- Datum: outer rear face and bore axis; depths run forward into the cylinder.
- The cap closes the blind end of an air cylinder, feeds it and stops the returning piston.
- Barrel face at 14.5 mm: 50 mm square, bore 32 mm, lead-in 1 mm long, O-ring 30 x 1.
- As the piston lands, its 31.7 mm rim stands at 18.9 mm and a 27 mm boss reaches 14.9 mm. A 4.2 mm rubber pad, 26 mm across, sits on the boss; it lands on a ring 15 to 22.6 mm across, notched to let air through. A 10 mm screw head reaches 9.4 mm. All go up to 0.9 mm deeper under load.
- The pad pushes with 2.9 kN; air is at 10 bar, proof 15.
- Four M10 x 1 screws on a 32 mm square, with heads 15.5 x 7.7 mm, end flush outside.
- A 6 mm centring hole, 4 mm deep, in the outer face.
- One G1/8 port (fitting seat 12.6 mm) on a side; switches slide in along the other three.
- 5,000 a year.

The cap has to swallow the back of the piston without lengthening the cylinder. I saw it from 6061-T6 profile with the switch slots already in it, turn the spigot and the stepped inside, then mill the pockets, centring hole and port.

A 28.5 mm recess takes boss and pad. Its floor is at 14.9 - 4.2 = 10.7 mm and is the end stop. The spigot ends at 17.7 mm, 1.2 mm short of the rim, so the pad has its 0.9 mm before metal meets.

In the middle a 13 mm well goes on to 6 mm. The screw head gets to about 8.5 mm at worst, so it clears the floor by 2.5 mm. The same well is the air way: a 3.5 mm hole from the port opens into its side, inside the ring where the pad lands. The 4 mm centring hole leaves 2 mm of metal under the well.

The port is 8 mm from the outer face, which keeps the fitting's seat on the cap.

The model, in CadQuery:

```python
"""Rear cap."""

import math
import cadquery as cq

BORE = 32
CAP_T = 14.5
BREAK = 0.3  # broken edges and small lead-ins
LEAD_L = 1
SIDE = 50
CAP_CORNER_R = 11
SLOT_SIDES = (0, 90, 180)
SLOT_PITCH = 9
SLOT_W = 5.5  # slot for 8 mm slot-type proximity switches
SLOT_DEPTH = 6.5
SLOT_ROOM_W, SLOT_ROOM_H = 6.4, 3  # the switch's foot slides in here
SLOT_EDGE_R = 0.4
SCREW_SQUARE = 32  # pattern of the four M10 x 1 screws
POCKET_W, POCKET_DEPTH = 16.4, 7.7
POCKET_LIP = 13  # from the middle of a side to the pocket's edge
CAP_HOLE_D = 10.5  # ISO 273 fine
SPIGOT_D, SPIGOT_L, SPIGOT_BREAK = BORE - 0.04, 3.2, 0.2  # f7 in the bore
CAP_GROOVE_D, CAP_GROOVE_W = 30.5, 1.3  # squeeze 24%, fill 80%
CAP_GROOVE_AT = CAP_T + LEAD_L  # the whole groove lies past the barrel's lead-in
RECESS_D = 28.5  # takes the piston's boss and its cushion pad; its floor is the end stop
PORT_AT = 8  # from the end face
PORT_D = 9.73
PORT_CORE = 8.8
PORT_TAP_L, PORT_DRILL_L = 8, 9.5
AIR_D = 3.5  # radial air way
DRILL_POINT = 140
PORT_SEAT = (SIDE / 2, 0, PORT_AT)
PAD_T = 4.2
PAD_ROOM = 1.2  # between the piston's rim and a spigot as the pad lands
BOSS_L = 4  # behind the piston's rim; it carries the cushion pad
FRONT_FLOOR = CAP_T + SPIGOT_L + PAD_ROOM - PAD_T
FEED_PAST = 1  # the air way runs this far past the well's wall
REAR_FLOOR = FRONT_FLOOR - BOSS_L
WELL_D, WELL_FLOOR = 13, 6  # air well, which takes the piston screw's head
CENTRING_D, CENTRING_DEPTH = 6, 4  # H9
REAR_AIR_L = SIDE / 2 - WELL_D / 2 + FEED_PAST
CORNERS = [(sx * SCREW_SQUARE / 2, sy * SCREW_SQUARE / 2) for sx, sy in ((1, 1), (-1, 1), (-1, -1), (1, -1))]


def turned(*points):
    """A solid of (radius, z) points, revolved about z."""
    return cq.Workplane("XZ").polyline(points).close().revolve(360, (0, 0, 0), (0, 1, 0))


def drilled_hole(d, depth, *mouth):
    """A hole drilled from the port's seat toward -x, with the drill's point; mouth holds the (x, radius) points of a wider start."""
    point = d / 2 / math.tan(math.radians(DRILL_POINT / 2))
    outline = [(0, 0), *(mouth or [(0, d / 2)]), (-depth, d / 2), (-depth - point, 0)]
    return cq.Workplane("XY", origin=PORT_SEAT).polyline(outline).close().revolve(360, (0, 0, 0), (1, 0, 0))


def extrusion(corner_r, length):
    """A rounded square with two switch slots on each of three sides."""
    body = cq.Workplane("XY").rect(SIDE, SIDE).extrude(length).edges("|Z").fillet(corner_r)
    room_y = SIDE / 2 + SLOT_ROOM_H / 2 - SLOT_DEPTH
    slots = (
        cq.Workplane("XY")
        .pushPoints([(-SLOT_PITCH / 2, SIDE / 2), (SLOT_PITCH / 2, SIDE / 2)])
        .rect(SLOT_W, 2 * SLOT_DEPTH - SLOT_ROOM_H)
        .extrude(length)
        .union(
            cq.Workplane("XY")
            .pushPoints([(-SLOT_PITCH / 2, room_y), (SLOT_PITCH / 2, room_y)])
            .slot2D(SLOT_ROOM_W, SLOT_ROOM_H)
            .extrude(length)
        )
    )
    for turn in SLOT_SIDES:
        body = body.cut(slots.rotate((0, 0, 0), (0, 0, 1), turn))

    def at_mouth(edge):
        x, y = abs(edge.Center().x), abs(edge.Center().y)
        return min(x, y) < SLOT_PITCH and max(x, y) > SIDE / 2 - 0.01

    return body.edges("|Z").filter(at_mouth).fillet(SLOT_EDGE_R)


def pocket():
    """The corner pocket at +x +y: a round end around the screw, open to the outside."""
    side, c, out = POCKET_W / 2 / math.sqrt(2), SCREW_SQUARE / 2, SIDE / 2 + 1
    return (
        cq.Workplane("XY")
        .moveTo(c + side, c - side)
        .lineTo(POCKET_LIP + 2 * side, POCKET_LIP)
        .lineTo(out, POCKET_LIP)
        .lineTo(out, out)
        .lineTo(POCKET_LIP, out)
        .lineTo(POCKET_LIP, POCKET_LIP + 2 * side)
        .lineTo(c - side, c + side)
        .threePointArc((c - side, c - side), (c + side, c - side))
        .close()
        .extrude(POCKET_DEPTH)
    )


r, root, top, recess = SPIGOT_D / 2, CAP_GROOVE_D / 2, CAP_T + SPIGOT_L, RECESS_D / 2

# outer face on z = 0, spigot with O-ring groove
spigot = turned(
    (0, CAP_T), (r, CAP_T), (r, CAP_GROOVE_AT), (root, CAP_GROOVE_AT),
    (root, CAP_GROOVE_AT + CAP_GROOVE_W), (r, CAP_GROOVE_AT + CAP_GROOVE_W),
    (r, top - SPIGOT_BREAK), (r - SPIGOT_BREAK, top), (0, top),
)
cap = extrusion(CAP_CORNER_R, CAP_T).union(spigot)

# recess and air well
cap = cap.cut(turned(
    (0, WELL_FLOOR), (WELL_D / 2, WELL_FLOOR), (WELL_D / 2, REAR_FLOOR - BREAK), (WELL_D / 2 + BREAK, REAR_FLOOR),
    (recess, REAR_FLOOR), (recess, top - BREAK), (recess + BREAK, top), (0, top),
))

# centring hole
cap = cap.cut(turned(
    (0, 0), (CENTRING_D / 2 + BREAK, 0), (CENTRING_D / 2, BREAK), (CENTRING_D / 2, CENTRING_DEPTH), (0, CENTRING_DEPTH),
))

# corner pockets and their screw holes
corner = pocket()
for i in range(len(CORNERS)):
    cap = cap.cut(corner.rotate((0, 0, 0), (0, 0, 1), 90 * i))
cap = (
    cap.copyWorkplane(cq.Workplane("YX", origin=(0, 0, POCKET_DEPTH)))
    .pushPoints(CORNERS)
    .cskHole(CAP_HOLE_D, CAP_HOLE_D + 2 * BREAK, 90)
)

# port and radial air way
port = drilled_hole(
    PORT_CORE, PORT_DRILL_L,
    (0, PORT_D / 2 + BREAK), (-BREAK, PORT_D / 2), (-PORT_TAP_L, PORT_D / 2), (-PORT_TAP_L, PORT_CORE / 2),
)
cap = cap.cut(port).cut(drilled_hole(AIR_D, REAR_AIR_L))

result = cap
```
